This is the low weight of a pendulum inside a ball-shaped robot: it should weigh at least 33 kg, as deep as possible, and cradle a 160 × 330 × 135 mm battery on two 110 × 60 mm foam pads, pressed to 4 mm thick, while staying within 370 mm of the ball's centre and, swung 27 degrees, within 270 mm to either side. Measured from that centre, it hangs between two arms whose inner faces are 190 mm to front and rear, each with four M10 screws 38 mm to either side at depths of 230 and 262 mm and an 8 mm dowel at 246; the battery's lid needs six M5 threads at depth 212, 135 mm to each side and at 0 and 100 mm fore and aft, and a 34 × 166 mm lead block stands 104 mm to the right and 85 mm forward on two M8, 80 mm apart. A 10 kg wheel hangs 259 mm behind the centre and wants balancing, bumps reach 10 g, and the yearly need is 100.

Steel puts the most weight into the room at the bottom at a fair price, and sand casting suits 100 a year. The underside is a dome of 358 mm radius, cut flat at 353 mm, and the floor is up to 61 mm thick. The sides slope in to about 120 mm where they meet the dome, which keeps them within 263 mm at 27 degrees.

High metal adds mass with little moment, so the roughly 12 mm walls stop at a kerb 269 mm down. Only six posts for the lid and the two arm pads rise to 212 mm. The rear corners are left off right through, against the wheel's weight. That takes away about 2.3 kg some 140 mm back, an eighth of the wheel's moment; lead and other parts toward the front must balance the rest. The core forms these gaps.

The arm pads run down into the dome, which feeds them as they freeze, and are milled to 190 mm. They give the M10 screws about 15 mm of metal. The battery lies in a well with 6 mm to spare each side, on two milled seats. Ledges beside it take lead. Four 9 mm holes drain the well.

The model, in CadQuery:

```python
"""Weight body."""

from math import cos, radians, sin, tan
import cadquery as cq

CAST_DRAFT, CAST_FILLET = 2, 3
POCKET_R = 12
ARM_Z = 190
ARM_W = 112
ARM_SCREW_X = 38
ARM_SCREW_DROPS = (230, 262)
ARM_DOWEL_DROP = 246
WEIGHT_R, WEIGHT_REACH, REACH_ANGLE = 358, 263, 27  # it stays within this sphere, and this far to each side when swung to this angle
WEIGHT_TOP, WEIGHT_LEDGE, BATTERY_SEAT, WEIGHT_FLOOR, WEIGHT_BOTTOM = 212, 275, 289, 292, 353  # depths under the axis
WEIGHT_X, WEIGHT_Y, WELL_X, WELL_Y, LEDGE_X, WEIGHT_STOCK = 141, 188, 86, 173, 127, 3
BATTERY = (160, 330, 135)  # 130 cells of size 21700, lying in two stacks
FOAM = (110, 60)
FOAM_Y = 110
BALLAST_X = 104
BALLAST_Y = 85
BALLAST_PITCH = 80
WEIGHT_KERB, WEIGHT_POST_W, WEIGHT_CORNER_X, WEIGHT_GAP_R = 269, 28, 70, 6  # the walls end at a kerb, but for the arms' pads and the lid's posts; the rear corners are left off against the wheel's weight
LID_SCREW_X = 135
LID_SCREW_Y = (-100, 0, 100)
PITCH = {3: 0.5, 4: 0.7, 5: 0.8, 6: 1, 8: 1.25, 10: 1.5}  # ISO 261
CLEAR = {3: 3.4, 4: 4.5, 5: 5.5, 6: 6.6, 8: 9, 10: 11}  # ISO 273
DRILL_POINT = 140


def drafted(x, y, corner, z, height, taper):
    """A drafted block with rounded corners, drawn at z and extruded from there."""
    profile = cq.Sketch().rect(x, y).vertices().fillet(corner)
    return cq.Workplane("XY", origin=(0, 0, z)).placeSketch(profile).extrude(height, taper=taper)


def tapped(points, z, thread, depth):
    """Cutters for blind tapped holes, drilled down from z."""
    r = thread / 2
    core = round((thread - PITCH[thread]) * 10 + 0.01) / 20
    drilled = depth + 2.5 * PITCH[thread]  # how deep the drill's full diameter goes
    point = core / tan(radians(DRILL_POINT / 2))
    cutter = (
        cq.Workplane("XZ")
        .polyline([(0, 0), (r, 0), (r, -depth), (core, -depth), (core, -drilled), (0, -drilled - point)])
        .close()
        .revolve(360, (0, 0, 0), (0, 1, 0))
        .val()
    )
    return cq.Workplane("XY", origin=(0, 0, z)).pushPoints(points).eachpoint(lambda loc: cutter.moved(loc), True)


ARM_SCREWS = [(s * ARM_SCREW_X, -drop) for s in (1, -1) for drop in ARM_SCREW_DROPS]
BALLAST_SCREWS = [(i * BALLAST_X, k * BALLAST_PITCH / 2 - BALLAST_Y) for i in (1, -1) for k in (1, -1)]  # the left ledge is for trimming other loads
LID_SCREWS = [(s * LID_SCREW_X, y) for s in (1, -1) for y in LID_SCREW_Y]
WEIGHT_PAD_W = ARM_W + 8
FOAM_AT = [(0, s * FOAM_Y) for s in (1, -1)]


def weight_tub():
    """A steel tub for battery and ballast, with stock on its rim, on the battery's seats and on the pads that the arms bolt to."""
    lean, top, knee = tan(radians(CAST_DRAFT)), WEIGHT_TOP - WEIGHT_STOCK, WEIGHT_KERB
    reach = (WEIGHT_REACH - WEIGHT_BOTTOM * sin(radians(REACH_ANGLE))) / cos(radians(REACH_ANGLE))
    half = [(WEIGHT_X, -top), (WEIGHT_X - (knee - top) * lean, -knee), (reach, -WEIGHT_BOTTOM)]
    pads = (
        cq.Workplane("XY", origin=(0, 0, -top))
        .rect(WEIGHT_PAD_W, 2 * (ARM_Z + WEIGHT_STOCK + 2))
        .extrude(top - WEIGHT_BOTTOM, taper=CAST_DRAFT)
    )
    tub = (
        cq.Workplane("XZ")
        .polyline(half + [(-x, z) for x, z in reversed(half)])
        .close()
        .extrude(ARM_Z, both=True)
        .intersect(drafted(2 * WEIGHT_X + 2, 2 * WEIGHT_Y, 24, -top, top - WEIGHT_BOTTOM, CAST_DRAFT))
        .union(pads)
    )
    # the upright corners between pads and walls
    tub = (
        tub.edges()
        .filter(
            lambda edge: WELL_X / 2 < abs(edge.Center().x) < WEIGHT_PAD_W / 2
            and WELL_Y < abs(edge.Center().y) < WEIGHT_Y
            and edge.Length() > WEIGHT_PAD_W
        )
        .fillet(CAST_FILLET)
        .intersect(cq.Workplane("XY").sphere(WEIGHT_R))
    )
    for x, depth, corner in ((LEDGE_X, WEIGHT_LEDGE, 6), (WELL_X, WEIGHT_FLOOR, 5)):
        well = drafted(2 * x, 2 * (WELL_Y + (WEIGHT_FLOOR - depth) * lean), corner, -depth, depth - top, -CAST_DRAFT)
        tub = tub.cut(well.faces("<Z").edges().fillet(CAST_FILLET))
    seat = drafted(FOAM[0] + 6, FOAM[1] + 6, 9, -WEIGHT_FLOOR, WEIGHT_FLOOR - BATTERY_SEAT + WEIGHT_STOCK, 30)
    for x, y in FOAM_AT:
        tub = tub.union(seat.translate((x, y, 0)))
    # the feet of the seats
    x, y = FOAM[0] / 2 + 4, FOAM_Y + FOAM[1] / 2 + 4
    feet = cq.selectors.BoxSelector((-x, -y, -WEIGHT_FLOOR - 0.1), (x, y, -WEIGHT_FLOOR + 0.1))
    return tub.edges(feet).fillet(CAST_FILLET)


def weight_gaps():
    """What the core takes of the tub: the walls between the posts and at the front corners, and the rear corners right through."""
    posts, far = [(y - WEIGHT_POST_W / 2, y + WEIGHT_POST_W / 2) for y in LID_SCREW_Y], WEIGHT_Y + 2 * POCKET_R
    spans = [(WELL_X, before[1], after[0], WEIGHT_KERB) for before, after in zip(posts, posts[1:])]
    corners = [(WEIGHT_CORNER_X, -far, posts[0][0], WEIGHT_KERB), (WEIGHT_CORNER_X, posts[-1][1], far, WEIGHT_BOTTOM)]
    gaps = []
    for x, y0, y1, depth in spans + corners:
        gap = drafted(far - x, y1 - y0, POCKET_R, -depth, depth - WEIGHT_TOP + WEIGHT_STOCK, -CAST_DRAFT)
        if depth == WEIGHT_KERB:
            gap = gap.faces("<Z").edges().fillet(WEIGHT_GAP_R)
        gaps += [gap.translate((s * (x + far) / 2, (y0 + y1) / 2, 0)) for s in (1, -1)]
    return gaps


def weight_casting():
    cradle = weight_tub()
    for gap in weight_gaps():
        cradle = cradle.cut(gap)
    return cradle


def make_weight_body():
    machined = cq.Workplane("XY", origin=(0, 0, -WEIGHT_R)).box(
        2 * WEIGHT_R, 2 * ARM_Z, WEIGHT_R - WEIGHT_TOP, centered=(True, True, False)
    )
    battery = cq.Workplane("XY", origin=(0, 0, -BATTERY_SEAT)).box(
        BATTERY[0], BATTERY[1], BATTERY_SEAT - WEIGHT_LEDGE, centered=(True, True, False)
    )
    arm_screws = cq.Workplane("XZ").pushPoints(ARM_SCREWS).circle(10 / 2).extrude(ARM_Z, both=True)
    arm_dowels = cq.Workplane("XZ").center(0, -ARM_DOWEL_DROP).circle(8 / 2).extrude(ARM_Z, both=True)
    drains = (
        cq.Workplane("XY", origin=(0, 0, -WEIGHT_BOTTOM))
        .polarArray(WELL_X / 2, 0, 360, 4)
        .circle(CLEAR[8] / 2)
        .extrude(WEIGHT_BOTTOM - WEIGHT_FLOOR)
    )
    return (
        weight_casting()
        .intersect(machined)
        .cut(battery)
        .cut(tapped(BALLAST_SCREWS, -WEIGHT_LEDGE, 8, 15))
        .cut(tapped(LID_SCREWS, -WEIGHT_TOP, 5, 10))
        .cut(arm_screws)
        .cut(arm_dowels)
        .cut(drains)
    )


result = make_weight_body()
```
